- Keeps the upper end of a coil spring in place. The spring presses a delivery robot's drive wheel to the floor.
- The spring's end bears on the underside of a 3 mm mild steel roof, which has an 8.3 mm hole on the spring's axis.
- Spring: 15.6 mm inside, wire 2.2 mm, 53 to 82 mm long in use, always under load. Its lower end tilts by up to 5 degrees as the wheel moves.
- A tongue reaches 10 mm up into the spring from below and must never meet this part.
- The spring is pushed on from below, unseen, while its other end stands on the wheel's arm.
- It is painted together with the roof. 600 are needed a year.

Only side forces act here, since the spring's load goes straight into the roof. A short peg is enough, turned from mild steel bar so that it can be welded to the roof.

The body is 14 mm thick, which leaves 0.8 mm all round inside the spring for paint and for the tilt. It is 16 mm long. With the spring at its shortest, 53 - 16 - 10 = 27 mm remain to the tongue below. A 2 mm chamfer at the free end finds the spring when nobody can see it.

At the top an 8 mm spigot, 3 mm long, fills the roof's thickness and centres the guide in its 8.3 mm hole. The shoulder sets the guide square against the roof, and the spigot's end is plug-welded from above, so no bead lies where the spring seats.

The model, in OpenSCAD:

```openscad
// Spring guide. It hangs in the spring's upper end; origin on the shoulder, which lies under the housing's roof.

$fn = 96;

WELL_T = 3;
LEAD_IN = 0.5;
GUIDE_D = 14;
GUIDE_L = 16;
GUIDE_LEAD = 2;
GUIDE_SPIGOT = 8;

module guide() {
    rotate_extrude()
        polygon([
            [0, -GUIDE_L],
            [GUIDE_D / 2 - GUIDE_LEAD, -GUIDE_L],
            [GUIDE_D / 2, -GUIDE_L + GUIDE_LEAD],
            [GUIDE_D / 2, 0],
            [GUIDE_SPIGOT / 2, 0],
            [GUIDE_SPIGOT / 2, WELL_T - LEAD_IN],
            [GUIDE_SPIGOT / 2 - LEAD_IN, WELL_T],
            [0, WELL_T]
        ]);
}

guide();
```
